Design the worm that takes a small toy motor down 36:1 to its walking axle, 100,000 a year. From the motor's front face, a knurled 2 mm shaft projects 9.5 mm through a 6 mm nose that is 1.6 mm high; the mating gear is acetal with 36 straight teeth, module 0.5, 20 degrees, and its axle crosses 10 mm from that face and 11.5 mm off the shaft. The worm has a channel 9 mm wide and 20 mm long to turn in, runs greased at up to 4,000 rpm, sees 1.2 mN m at stall, and must hold the axle still when the motor stops, in dry or damp rooms.

36:1 on 36 teeth means a single start. The gear's pitch radius is 9 mm, which leaves 2.5 mm for the worm: 5 mm pitch diameter and 6 mm over the thread. The lead angle is 5.7 degrees, so the thread holds the axle if its friction stays above about 0.1, which is to be tested with the grease.

I mould it in nylon, which runs well on acetal. Nylon swells in damp air, but on so small a diameter the mesh hardly closes, and the thread is thinned by 0.08 mm for backlash.

The 1.96 mm bore is 7 mm deep and ends in a step. The shaft's end meets it, which sets the worm 2.5 mm off the motor's face and 0.9 mm clear of the nose without a gauge. A 1.2 mm hole beyond the step lets air out during pressing. The 10 mm of thread reaches about 5 mm to each side of the axle. The mould splits along the axis, with a sliding pin for the bore. A plain thread doesn't draw freely: within about 45 degrees of each split line, one flank in each half catches by up to 0.04 mm. So that flank is cut back there by up to 0.05 mm, and runs straight in the direction of opening. The thread is steeper where the cut ends, so a stopped axle may settle by up to 1 degree before it holds; the test with the grease must show whether it does.

The model, in build123d:

```python
"""Worm. Single start, right-handed; z runs from the hub's end, 2.5 mm off the motor's face, to the tip, and a crest lies on x at the axle's height."""

import math
from build123d import *

AXLE_Z = 14
RIB_DRAFT = 0.6
PRESS = 0.04  # off the motor shaft's plain diameter; its knurls stand 0.2 over that
LEAD_IN = 0.3
MODULE = 0.5
PRESSURE_ANGLE = 20
WORM_PITCH_D = 5
BACKLASH = 0.08  # off the thread's thickness; the gear's teeth are thinned as much
WORM_L, WORM_HUB_D, WORM_HUB_L, WORM_GAP, WORM_VENT_D = 10, 4.4, 2, 2.5, 1.2
WORM_LEAD = math.pi * MODULE
SHAFT_D, SHAFT_L = 2, 9.5
MOTOR_Z = 24  # the motor's front face; like AXLE_Z a height above the floor, while the worm's z runs down
BASE = (Align.CENTER, Align.CENTER, Align.MIN)


def holes(spots, d, mouth, floor, lead_in=LEAD_IN, angle=0.0):
    """Cored holes from the face at mouth to floor, with a chamfered lead-in, and draft if an angle is given."""
    r, depth = d / 2, abs(floor - mouth)
    with BuildSketch(Plane.XZ, mode=Mode.PRIVATE) as profile:
        Polygon((0, 0), (r + lead_in, 0), *([(r, lead_in)] if lead_in else []), (r - depth * math.tan(math.radians(angle)), depth), (0, depth), align=None)
    pin = Solid.revolve(profile.sketch.face(), 360, Axis.Z)
    add([Plane((x, y, mouth), z_dir=(0, 0, floor - mouth)) * pin for x, y in spots], mode=Mode.SUBTRACT)


def turned(points, mode=Mode.ADD):
    """A polygon of (radius, z), revolved about z."""
    with BuildSketch(Plane.XZ, mode=Mode.PRIVATE) as profile:
        Polygon(*points, align=None)
    revolve(profile.sketch, Axis.Z, mode=mode)


tip_r, root_r, length = WORM_PITCH_D / 2 + MODULE, WORM_PITCH_D / 2 - 1.25 * MODULE, WORM_HUB_L + WORM_L
first = MOTOR_Z - WORM_GAP - AXLE_Z - 7.5 * WORM_LEAD

def half_gap(r):
    return WORM_LEAD / 4 + BACKLASH / 2 + (r - WORM_PITCH_D / 2) * math.tan(math.radians(PRESSURE_ANGLE))

with BuildPart() as groove:
    with BuildSketch(Plane.XZ):
        Polygon(*[(r, side * half_gap(r)) for r, side in ((root_r - 0.1, -1), (tip_r + 0.1, -1), (tip_r + 0.1, 1), (root_r - 0.1, 1))], align=None)
    sweep(path=Edge.make_helix(WORM_LEAD, WORM_LEAD, WORM_PITCH_D / 2), is_frenet=True)
with BuildPart() as relief:  # the mould opens along x; from its split lines, on y, the groove's section runs straight that way
    vee_r, rim_r = WORM_PITCH_D / 2 - half_gap(WORM_PITCH_D / 2) / math.tan(math.radians(PRESSURE_ANGLE)), tip_r + 0.1
    with BuildSketch(Plane.YZ.offset(-tip_r)):
        for side, z in ((1, WORM_LEAD / 4), (-1, 3 * WORM_LEAD / 4)):
            Polygon((side * vee_r, z), (side * rim_r, z - side * half_gap(rim_r)), (side * rim_r, z + side * half_gap(rim_r)), align=None)
    extrude(amount=2 * tip_r)
with BuildPart() as worm:
    turned([(0, WORM_HUB_L), (root_r + 0.3, WORM_HUB_L), (tip_r, WORM_HUB_L + 0.6), (tip_r, length - 0.6), (root_r + 0.3, length), (0, length)])
    for turn in range(3, 12):
        for cut in (groove, relief):
            add(Pos(0, 0, first + turn * WORM_LEAD) * cut.part, mode=Mode.SUBTRACT)
    Cylinder(root_r, length, rotation=(0, 0, 180), align=BASE)  # fills the cuts up to the root; its seam lies clear of the grooves' ends
    Cylinder(WORM_HUB_D / 2, WORM_HUB_L, align=BASE)
    holes([(0, 0)], SHAFT_D - PRESS, 0, SHAFT_L - WORM_GAP)  # the shaft's end stops on its floor
    holes([(0, 0)], WORM_VENT_D, SHAFT_L - WORM_GAP, length, 0, RIB_DRAFT)

result = worm.part
```
